Where the lead leaves a waterproof servo, water must not follow it in, to IP67. The lead has three round cores, 1.7 mm across and side by side at 2.4 mm pitch. Measured from the middle core, the case's 2.0 mm end wall has a notch 8.6 mm wide with its round-cornered top at +1.8 mm, open at the bottom; a seat 0.4 mm deep runs 1 mm wide round it on the outside. A cover closes the notch from below at -1.8 mm. Inside, the first 0.64 mm of the wall continues as a lip down to -2.8 mm, and an O-ring runs round it. To pass the mounting tray, nothing may stand more than 0.5 mm outside the case. We make 3,000 servos a year.

Three separate cores leave gaps that a slipped-on sleeve cannot close. I mould the grommet directly on them in TPU, which bonds to their insulation and fills the spaces between. For that the lead must be ordered with PVC or TPU insulation; TPU doesn't bond to silicone, and water could creep in along the cores.

The notch is open below, so the grommet can slide up into it with the lead already soldered. Its waist is 0.2 mm larger than the notch at the sides and top, and its foot reaches 0.2 mm below the cover's face. Closing the cover squeezes it all round.

The case's lip is interrupted by the notch, and the O-ring would have nothing behind it there. A tongue on the grommet carries the lip on down to -2.8 mm.

Flanges on both sides of the wall take pull and push on the lead. The inner one is 1 mm thick. The outer one fills the 0.4 mm seat and stands only 0.4 mm proud, so the servo still passes its tray.

CAD program (build123d, mm):

```python
"""Grommet. Moulded on the lead's three cores. It slides up into the case's notch, continues the lip there, and is squeezed by the bottom cover.
Origin: on the middle core, at the inside of the wall; the lead leaves along +x."""

from build123d import *

LENGTH = 59.4
LOW_SEAM_Z = 5.0
JOINT_X = 0.15
JOINT_L = 56.5
LIP_PLAY = 0.06
LIP_WALL = 0.7
LIP_H = 1.0
LEAD_Z = 6.8
CORE_D = 1.7
CORE_PITCH = 2.4
LEAD_WAY_W, LEAD_WAY_Z, LEAD_WAY_R, LEAD_SEAT_DEPTH = 8.6, 8.6, 1.8, 0.4
GROMMET_SQUEEZE, GROMMET_RIM, GROMMET_FLANGE_T, GROMMET_PROUD = 0.2, 1, 1, 0.4  # passes a servo tray's cut-out
CASE_Z = LOW_SEAM_Z - LIP_H
END_WALL = LENGTH / 2 - (JOINT_X + JOINT_L / 2 - LIP_WALL)


def lead_way_sketch(grow=0, bottom_z=CASE_Z):
    """The notch for the grommet, seen along the lead, whose middle core lies at the origin."""
    with BuildSketch() as way:
        with Locations((0, bottom_z - LEAD_Z)):
            Rectangle(LEAD_WAY_W + 2 * grow, LEAD_WAY_Z + grow - bottom_z, align=(Align.CENTER, Align.MIN))
        fillet(way.vertices().group_by(Axis.Y)[-1], LEAD_WAY_R + grow)
    return way.sketch


foot_z, seat_x = LOW_SEAM_Z - GROMMET_SQUEEZE, END_WALL - LEAD_SEAT_DEPTH
with BuildPart() as grommet:
    for start, end, grow, bottom_z in ((-GROMMET_FLANGE_T, 0, GROMMET_RIM, CASE_Z), (0, LIP_WALL - LIP_PLAY, GROMMET_SQUEEZE, CASE_Z),
                                       (0, seat_x, GROMMET_SQUEEZE, foot_z), (seat_x, END_WALL + GROMMET_PROUD, GROMMET_RIM, foot_z)):
        with BuildSketch(Plane.YZ.offset(start)):
            add(lead_way_sketch(grow, bottom_z))
        extrude(amount=end - start)
    with BuildSketch(Plane.YZ), GridLocations(CORE_PITCH, 0, 3, 1):
        Circle(CORE_D / 2)
    extrude(amount=2 * END_WALL, both=True, mode=Mode.SUBTRACT)

result = grommet.part
```
